This is the front cover of the switch's drive, the face that people see and touch when they work it by hand. We make 500 a year.

Take the shaft axis as origin, z up, y backward from the front of the drive's case. The case is 200 mm high; covers on both sides leave 85 mm of width. Four M5 screws close the case through your part at x ±34, z ±88.5. Their heads are 8.5 mm wide and 5 mm high and must not stand out; the case has recesses of 13 × 15 mm there, 6 mm deep.

A 24 mm steel socket turns in the middle, and its 68 mm knob sweeps the front from y = −2.3. The knob's pointer needs a mark for "off", straight up.

At z = −106.5, below the case, a padlock latch of 4 × 9.5 mm pulls forward by 12 mm and needs guiding. Its 12 mm return spring, 3 to 9 N, bears on your part at y = 12. A flat steel bolt slides just behind y = 0, within x ±20.

The latch settles the outline. It runs 6.5 mm below the case, so the cover can't end with the case: it has a curved chin that reaches 17 mm below the case at the middle. Behind the chin a block reaches back to y = 12. With the 2 mm front it guides the latch over 14 mm, with 0.2 mm of play at the front, and its end seats the spring.

The part is injection moulded in flame-retardant polycarbonate, tough enough for a face that hands knock against. The front is 2 mm thick, which leaves 0.3 mm to the turning knob. Flanges reach 15 mm back over the case.

At each screw a 12 mm boss enters the case's recess. The head sits at y = 3.5, so it ends 0.5 mm below the front, on 2.5 mm of plastic. The back stays flat between the bosses, where the steel bolt slides.

The socket's hole is 24.6 mm. The mark for "off" is sunk 0.8 mm at z = 43, outside the knob's 34 mm radius, so the knob never hides it. Scribed lines cross the front, and there is a 3.5 mm hole below the knob.

The model, in CadQuery:

```python
"""Mechanism cover. Its chin is curved, and holds the guide of the padlock latch."""

from math import radians, tan
import cadquery as cq

DRAFT = 0.5
ROOT_R = 0.8  # inside corners of mouldings and castings
FIT = 0.2
MECH_W = 85
DECK_H = 200
COVER_T = 2
COVER_D = 17
COVER_LINES = (51.5, 64.5)
LINE_W, LINE_DEEP = 1.2, 0.7
CHIN = 15
HUB_D = 24
CASE_BOLT_X, CASE_BOLT_Z, CASE_RECESS, COVER_SEAT = 34, 88.5, 6, 3.5
LATCH_Z = -106.5
LATCH_W = 4
LATCH_H = 9.5
LATCH_GUIDE = 12
LATCH_SPRING_D = 12


def both(size):
    return (-size, size)


def corners(u, v):
    return [(a, b) for a in both(u) for b in both(v)]


def lean(depth, draft=DRAFT):
    """How far a drafted face falls back over a depth."""
    return depth * tan(radians(draft))


def rounded(w, h, r):
    return cq.Sketch().rect(w, h).vertices().fillet(r)


def section(reach):
    """The front sheet and its drafted rim, in (y, distance); the inside of the rim stands at reach."""
    outer = (-COVER_T, reach + COVER_T - lean(COVER_D))
    inner = (0, reach)
    points = [(-COVER_T, 0), outer, (end, reach + COVER_T), (end, reach + lean(end)), inner, (0, 0), (-COVER_T, 0)]
    return (
        cq.Sketch()
        .polygon(points)
        .vertices(cq.selectors.NearestToPointSelector((*outer, 0)))
        .fillet(COVER_T + ROOT_R)
        .reset()
        .vertices(cq.selectors.NearestToPointSelector((*inner, 0)))
        .fillet(ROOT_R)
        .reset()
    )


x, end, bolts = MECH_W / 2 - FIT, COVER_D - COVER_T, corners(CASE_BOLT_X, CASE_BOLT_Z)
chin_r = (MECH_W**2 / 4 + CHIN**2) / (2 * CHIN)
chin_z = chin_r - DECK_H / 2 - CHIN  # centre of the chin's curve

# The chin is turned, the rest is straight across the width
chin = (
    cq.Workplane("YZ", origin=(0, 0, chin_z))
    .placeSketch(section(chin_r))
    .revolve(360, (0, 0, 0), (1, 0, 0))
    .intersect(cq.Workplane("XY", origin=(0, 0, chin_z - 50)).box(2 * x, 2 * COVER_D, 100))
)
cover = (
    cq.Workplane("YZ", origin=(-x, 0, chin_z))
    .placeSketch(section(DECK_H / 2 - chin_z))
    .extrude(2 * x)
    .union(chin)
)

# Bolt bosses and latch guide, with rounded roots
bosses = cq.Workplane("XZ").pushPoints(bolts).circle(12 / 2).extrude(-CASE_RECESS, taper=DRAFT)
guide = (
    cq.Workplane("XZ", origin=(0, 0, LATCH_Z))
    .placeSketch(rounded(LATCH_SPRING_D, LATCH_H + 3.6, 4))
    .extrude(-LATCH_GUIDE, taper=DRAFT)
)
cover = cover.union(bosses).union(guide)
back = cover.faces("|Y").filter(lambda f: abs(f.Center().y) < 0.01).val()
cover = cover.newObject([edge for root in back.innerWires() for edge in root.Edges()]).fillet(0.5)

# Bolt recesses and holes
recesses = (
    cq.Workplane("XZ", origin=(0, COVER_SEAT, 0))
    .pushPoints(bolts)
    .circle(9.3 / 2)
    .extrude(COVER_SEAT + COVER_T, taper=-DRAFT)
    .edges(">Y")
    .fillet(0.4)
)
holes = cq.Workplane("XZ").pushPoints(bolts).circle(5.5 / 2).extrude(-CASE_RECESS)
cover = cover.cut(recesses).cut(holes)

# Openings for the latch and the hub, and a small hole below the knob that no pin enters
latch = (
    cq.Workplane("XZ", origin=(0, -COVER_T, LATCH_Z))
    .placeSketch(rounded(LATCH_W + FIT, LATCH_H + FIT, 0.5))
    .extrude(-(COVER_T + LATCH_GUIDE), taper=-DRAFT)
)
hub = cq.Workplane("XZ", origin=(0, -COVER_T, 0)).circle((HUB_D + 0.6) / 2).extrude(-COVER_T)
pin = cq.Workplane("XZ", origin=(0, -COVER_T, -79)).circle(3.5 / 2).extrude(-COVER_T)
cover = cover.cut(latch).cut(hub).cut(pin)

# The round grooves that run across the front
grooves = (
    cq.Workplane("YZ", origin=(-x, 0, 0))
    .pushPoints([(LINE_DEEP - COVER_T - LINE_W, side * z) for z in COVER_LINES for side in both(1)])
    .slot2D(2 * LINE_W, LINE_W)
    .extrude(2 * x)
)
index = (
    cq.Workplane("XZ", origin=(0, -COVER_T, 43))
    .placeSketch(rounded(3, 7, 0.5))
    .extrude(-0.8)
)  # index of position 0

result = cover.cut(grooves).cut(index)
```
